- Two of these, face to face, make a changeover blade that joins a middle post to one of two fixed tongues. The pair carries 400 A.
- Datum: hinge axis; "along" runs outwards on each arm's centre line.
- Hinge: journal 11.9 mm, post 4 mm thick between the leaves.
- Tongues: 4 mm thick, 97 to 117 mm from the hinge on opposite sides, thinned to 2.1 mm at the entering edge. The blade turns 60° from one to the other.
- Two ring springs of 2.5 mm wire clamp each pair of arms. They pass through at 87 mm along and press at 111, 8 mm either side of the centre line, with 59 N each.
- A drive plate is riveted to one arm (3 mm rivets, 25.5 and 44.5 along, 10.5 towards the tongue).
- A small steel angle goes on one tip (2.5 mm rivets, 100 along, 8 either side).
- Six to a three-pole switch, 36,000 a year.

With 60° of travel between opposite tongues, the arms must stand 120° apart. I make the leaf a symmetric V, 117 mm to each tip. Turned over, it serves as its own partner, so one progressive die makes all six. That is why both arms have the drive plate's holes.

The stock is tinned copper, 30 x 2.5 mm an arm. At the 6.5 mm spring holes a pair keeps 117 mm², 3.4 A/mm².

An embossed line, 20 x 3 mm and 0.5 mm high, sets the contact at 111 mm, and its hollow back seats the springs' ends. A 20 mm pad of the same height does this job at the hinge.

Dimples 2.25 mm high meet when the arm is open. They leave 3.5 mm between the lines at most, and the springs bend the tips in to about 2.5 mm. The tongue's 2.1 mm edge can still enter, guided by a lip flared at 45°. The tip rivets are countersunk on the inner face, clear of the tongue.

The part in CadQuery (millimetres):

```python
"""Leaf."""

import math
import cadquery as cq

RIVET_HOLE = 3.2
HINGE_HOLE = 12
ARM_L, ARM_W, LEAF_T, THROW, ELBOW_R = 117, 30, 2.5, 60, 12
ARM_ANGLE = THROW / 2
DIMPLE_X, DIMPLE_W, DIMPLE_H, DIMPLE_R = 73, 12.5, 2.25, 2
LIP_L, LIP_ANGLE, LIP_R, LIP_FLAT = 19, 45, 2.5, 3
RING_X = 87
RING_HOLE = 6.5
LINE_X, LINE_L, LINE_W, LINE_H = 111, 20, 3, 0.5  # embossed contact line; the rings' ends sit in its back
PAD_D = 20  # contact pad at the hinge
TACK_X = 100
TACK_Y = 8
TACK_HOLE = 2.6
TACK_HEAD = 4.6
EAR_AT = (35, -28)
EAR_RIVET = (9.5, 17.5)

COS, SIN = math.cos(math.radians(ARM_ANGLE)), math.sin(math.radians(ARM_ANGLE))


def on_arms(places):
    """Places (along, across) on the leaf's right arm and, mirrored, on its left one."""
    right = [(x * COS - y * SIN, x * SIN + y * COS) for x, y in places]
    return right + [(-x, y) for x, y in right[::-1]]


RINGS = on_arms([(RING_X + 0.7, 0)])
RIVETS = on_arms([(EAR_AT[0] + s * EAR_RIVET[0], EAR_AT[1] + EAR_RIVET[1]) for s in (-1, 1)])
TACKS = on_arms([(TACK_X, -TACK_Y), (TACK_X, TACK_Y)])

# the flat stamping
elbow = ARM_W / 2 / COS
tips = on_arms([(ARM_L, -ARM_W / 2), (ARM_L, ARM_W / 2)])
leaf = (
    cq.Workplane("XY")
    .polyline([(0, -elbow), *tips[:2], (0, elbow), *tips[2:]])
    .close()
    .extrude(LEAF_T)
)
leaf = leaf.edges("|Z").edges(cq.selectors.NearestToPointSelector((0, elbow, LEAF_T / 2))).fillet(ELBOW_R)
leaf = leaf.edges("|Z").edges("<Y").fillet(ARM_W / 2)
leaf = leaf.edges("|Z").edges(">Y").fillet(1.5)


# the lip that leads the tongue in
def on_bend(radius, angle):
    """A point of the lip's section, around the centre of its bend."""
    a = math.radians(angle)
    return (-ARM_W / 2 + radius * math.cos(a), LEAF_T + LIP_R + radius * math.sin(a))


bend_end = 270 - LIP_ANGLE
flat = (
    -LIP_FLAT * math.cos(math.radians(LIP_ANGLE)),
    LIP_FLAT * math.sin(math.radians(LIP_ANGLE)),
)
outer, inner = on_bend(LIP_R + LEAF_T, bend_end), on_bend(LIP_R, bend_end)
lip = (
    cq.Workplane(cq.Plane(origin=(ARM_L * COS, ARM_L * SIN, 0), xDir=(-SIN, COS, 0), normal=(COS, SIN, 0)))
    .moveTo(1 - ARM_W / 2, 0)
    .lineTo(-ARM_W / 2, 0)
    .threePointArc(on_bend(LIP_R + LEAF_T, 270 - LIP_ANGLE / 2), outer)
    .lineTo(outer[0] + flat[0], outer[1] + flat[1])
    .lineTo(inner[0] + flat[0], inner[1] + flat[1])
    .lineTo(*inner)
    .threePointArc(on_bend(LIP_R, 270 - LIP_ANGLE / 2), (-ARM_W / 2, LEAF_T))
    .lineTo(1 - ARM_W / 2, LEAF_T)
    .close()
    .extrude(-LIP_L)
)
leaf = leaf.union(lip).union(lip.mirror("YZ"))

# dimples keep the open leaves apart
dimple = (
    cq.Workplane("XY", origin=(DIMPLE_X, 0, 0))
    .sketch()
    .rect(DIMPLE_W + 2 * DIMPLE_H, DIMPLE_W + 2 * DIMPLE_H)
    .vertices()
    .fillet(DIMPLE_R + DIMPLE_H)
    .finalize()
    .extrude(-DIMPLE_H, taper=45)
    .rotate((0, 0, 0), (0, 0, 1), ARM_ANGLE)
)
# contact lines and hinge pad
line = (
    cq.Workplane("XY", origin=(LINE_X, 0, 0))
    .slot2D(LINE_L + 2 * LINE_H, LINE_W + 2 * LINE_H, 90)
    .extrude(-LINE_H, taper=45)
    .rotate((0, 0, 0), (0, 0, 1), ARM_ANGLE)
)
pad = cq.Workplane("XY").circle(PAD_D / 2 + LINE_H).extrude(-LINE_H, taper=45)

for emboss in (dimple, dimple.mirror("YZ"), line, line.mirror("YZ"), pad):
    leaf = leaf.union(emboss).cut(emboss.translate((0, 0, LEAF_T)))

# holes
for places, diameter in (([(0, 0)], HINGE_HOLE), (RINGS, RING_HOLE), (RIVETS, RIVET_HOLE)):
    leaf = leaf.cut(
        cq.Workplane("XY", origin=(0, 0, -LEAF_T))
        .pushPoints(places)
        .circle(diameter / 2)
        .extrude(3 * LEAF_T)
    )
leaf = (
    leaf.copyWorkplane(cq.Workplane("YX"))  # countersunk from below
    .pushPoints([(y, x) for x, y in TACKS])
    .cskHole(TACK_HOLE, TACK_HEAD, 90)
)

result = leaf
```
